A camera cradle tilts on this part, which turns with the cradle and carries 34 N at the bearing in a hard landing. Measured outward from the inner face of the cradle's cheek, it passes through the 2 mm cheek, a loose sleeve to 11.5 mm, the 4 mm bore of a ball bearing to 15.5 mm, a brake disc to 18.6 mm and an M4 locknut to 23.6 mm, and it must draw them all together. The camera leaves about 20 mm free inside the cheek, so no driver can reach the inner end from straight on while the nut is turned; yearly need is 200.

One headed pin does it all: the head bears on the cheek, the shank runs through the stack, and the locknut clamps it. The bearing's bore sets the shank at 4 mm. Bending where the shank leaves the cheek is 34 N x 11.5 mm over 6.3 mm³, or 62 MPa even without help from the sleeve. Stainless 303 bears several times that, turns easily and needs no plating that would spoil the bearing's fit.

The shank is 25 mm long. The first 15.5 mm stays plain, up to the bearing's outer face, and the last 9.5 mm is for the M4 thread, which leaves 1.4 mm showing beyond the nut.

The head is 10 mm across and 5 mm long. A 2.1 mm hole runs right across it, so a 2 mm rod pushed in from the side holds the pin while the nut is tightened. A slot or socket in the end would be out of reach behind the camera.

The part in build123d (millimetres):

```python
"""Pivot pin."""

from build123d import *

WEB_X = 98
WEB_T = 3
BEARING_BORE = 4
CHEEK_X = 85.5
PIVOT_HEAD_D = 10
PIVOT_HEAD_H = 5
PIVOT_THREAD = 9.5
TOMMY_D = 2.1
PIVOT_JOURNAL = WEB_X + WEB_T - CHEEK_X


def outline(corners):
    """A face through corners (x, y) or (x, y, radius)."""
    with BuildSketch(mode=Mode.PRIVATE) as sketch:
        with BuildLine():
            Polyline([corner[:2] for corner in corners], close=True)
        make_face()
        for x, y, *radius in corners:
            if radius:
                fillet(sketch.vertices().sort_by_distance((x, y, 0))[0], radius[0])
    face = sketch.face()
    return face if face.normal_at().Z > 0 else -face


def turned(corners):
    """A solid of revolution about z through corners (radius, z)."""
    with BuildPart(mode=Mode.PRIVATE) as solid:
        with BuildSketch(Plane.XZ):
            add(outline(corners))
        revolve(axis=Axis.Z)
    return solid.part


PIVOT_PROFILE = [(PIVOT_HEAD_D / 2 - 0.5, -PIVOT_HEAD_H), (PIVOT_HEAD_D / 2, 0.5 - PIVOT_HEAD_H), (PIVOT_HEAD_D / 2, 0), (BEARING_BORE / 2, 0),
                 (BEARING_BORE / 2, PIVOT_JOURNAL + PIVOT_THREAD - 0.5), (BEARING_BORE / 2 - 0.5, PIVOT_JOURNAL + PIVOT_THREAD)]

with BuildPart() as pin:
    add(turned([(0, -PIVOT_HEAD_H), *PIVOT_PROFILE, (0, PIVOT_JOURNAL + PIVOT_THREAD)]))
    with BuildSketch(Plane.YZ):
        with Locations((0, -PIVOT_HEAD_H / 2)):
            Circle(TOMMY_D / 2)
    extrude(amount=PIVOT_HEAD_D, both=True, mode=Mode.SUBTRACT)

result = pin.part
```
